Hard plastic fingertips let smooth objects slip. Each of a robot's ten fingertips therefore has a recess for a soft insert that does the gripping.

- Recess: 9.5 x 6.5 mm, corner radius 2.75, with a flat floor 1.3 mm below the skin at its middle. The skin falls away to both sides, so the walls are lower than that: 0.3 to 0.8 mm on a finger, while on a thumb they run out at the sides, toward the tip.
- The insert has to touch the object before the plastic does.
- Pressing force up to about 10 N, with sideways pull.
- It wears, so it should be cheap to replace and the same for every finger and thumb.
- Clean indoor use; 1,000 a year, with no mould.

Rubber sheet of 1.5 mm in a recess of 1.3 leaves the pad 0.2 mm proud at the middle, and more at the sides where the skin curves away. So rubber meets the object first. The walls place the pad but are too low to hold it, so it is glued to the floor, and the glue takes the sideways pull: if that is as large as the pressing force, 10 N over 49 mm² is 0.2 MPa, which a glue suited to the rubber and the plastic holds easily.

The outline is 9 x 6 mm with 2.5 mm corners. That leaves 0.25 mm all round for the spread of printed recesses and for adhesive. At 10 N the pressure is about 0.2 MPa, which soft rubber stands.

A flat pad with no top or bottom can't be put in the wrong way round, and it fits every digit. It is cut by laser straight from sheet, so there is no mould or die, and spares come from the same sheet.

The part in FreeCAD (millimetres):

```python
"""Tip pad."""

import FreeCAD as App
import Part
from FreeCAD import Vector

TIP_PAD = (9, 6, 1.5)

long, wide, high = TIP_PAD
rubber = Part.makeBox(long, wide, high, Vector(-long / 2, -wide / 2, 0))
corners = [e for e in rubber.Edges if abs(e.CenterOfMass.z - high / 2) < 1e-6]
rubber = rubber.makeFillet(2.5, corners)

result = rubber
Part.show(result)
```
